Inside a soft robotic fingertip, a stiff core must carry the skin and house a small amplifier board of 15.5 x 5.5 x 0.8 mm. Measured from the last joint's axis, with X to the tip and Z to the pad, it is glued on a spigot 11 mm in diameter from X = 12.5 to 18, whose force sensor, 8 mm wide, and cord bead reach on to X = 24.4; the pull-on silicone skin measures about 16 mm across the outside at X = 12.5, turns up toward the pad and ends at X = 55.8, and it must come off for access to the board from the back. The pad presses with up to 8 N at X = 40. The yearly need is 100, for dry indoor use.

The core has to be hollow, barbed and bent toward the pad, which suits printing in PA12 powder: no tool, and no support to clean out.

It is 13.2 mm in diameter up to X = 25, so about 1 mm of wall surrounds an 11.2 mm bore. The bore runs to X = 25.5 and clears the cord's bead. From there the core tapers to an oval nose at X = 45, set 4.1 mm toward the pad, which leaves nearly 11 mm of soft skin at the tip.

Two barbs, 0.6 mm high with a steep face toward the joint, hold the skin but let it be stretched on and rolled back. A trough 6.4 mm wide, open to the back from X = 19 to 43.4, takes the board and gives access to the sensor's wires. Its floor lies on the pad side, so the board is backed by solid nylon where the pad presses.

The model, in build123d:

```python
"""Tip bone."""

from build123d import *

X = Vector(1, 0, 0)
CUT = Mode.SUBTRACT
DISTAL_L = 12.5
SPIGOT_D = 11
BONE_D, BONE_TAPER, BONE_END, BONE_NOSE = 13.2, 25, 45, (4.1, 4.3, 2.4)  # nose: z, half width, half height
BARBS_X, BARB_H, BARB_L = (15.5, 21), 0.6, 3  # they hold the silicone tip
TROUGH_X, TROUGH_W, TROUGH_FLOOR = (19, 43.4), 6.4, 4.2
PRINT_GAP = 0.2


def facing(at, way):
    """A place at a point, its Z along a direction."""
    return Plane(Vector(at), z_dir=way).location


def block(x0, x1, y0, y1, z0, z1, mode=Mode.ADD):
    with Locations((x0, y0, z0)):
        Box(x1 - x0, y1 - y0, z1 - z0, align=Align.MIN, mode=mode)


def rod(d, at, way, length, mode=Mode.ADD):
    with Locations(facing(at, way)):
        Cylinder(d / 2, length, align=(Align.CENTER, Align.CENTER, Align.MIN), mode=mode)


def hole(d, at, way, depth, mouth=0):
    """A hole from a face; mouth is the diameter of its 90 degree countersink."""
    rod(d, at, way, depth, CUT)
    if mouth:
        with Locations(facing(at, way)):
            Cone(mouth / 2, d / 2, (mouth - d) / 2, align=(Align.CENTER, Align.CENTER, Align.MIN), mode=CUT)


def turned(section, axis=Axis.Z):
    with BuildSketch(Plane.XZ) as half:
        Polygon(*(section if axis == Axis.Z else [(a, r) for r, a in reversed(section)]), align=None)
    revolve(half.sketch, axis)


def bone_body(less=0.0):
    (z, w, h), r = BONE_NOSE, BONE_D / 2 - less
    with BuildPart() as body:
        with BuildSketch(Plane.YZ.offset(BONE_TAPER)):
            Circle(r)
        with BuildSketch(Plane.YZ.offset(BONE_END)):
            with Locations((0, z)):
                Ellipse(w - less, h - less)
        loft()
        extrude(body.faces().sort_by(Axis.X)[0], BONE_TAPER - DISTAL_L)
        for x in BARBS_X:
            turned([(0, x), (r + BARB_H, x), (r + BARB_H, x + 0.8), (r - 0.1, x + BARB_L), (0, x + BARB_L)], Axis.X)
    return body.part


with BuildPart() as piece:
    add(bone_body())
    hole(SPIGOT_D + PRINT_GAP, (DISTAL_L, 0, 0), X, BONE_TAPER - DISTAL_L + 0.5)
    block(*TROUGH_X, -TROUGH_W / 2, TROUGH_W / 2, -BONE_D, TROUGH_FLOOR, CUT)

result = piece.part
```
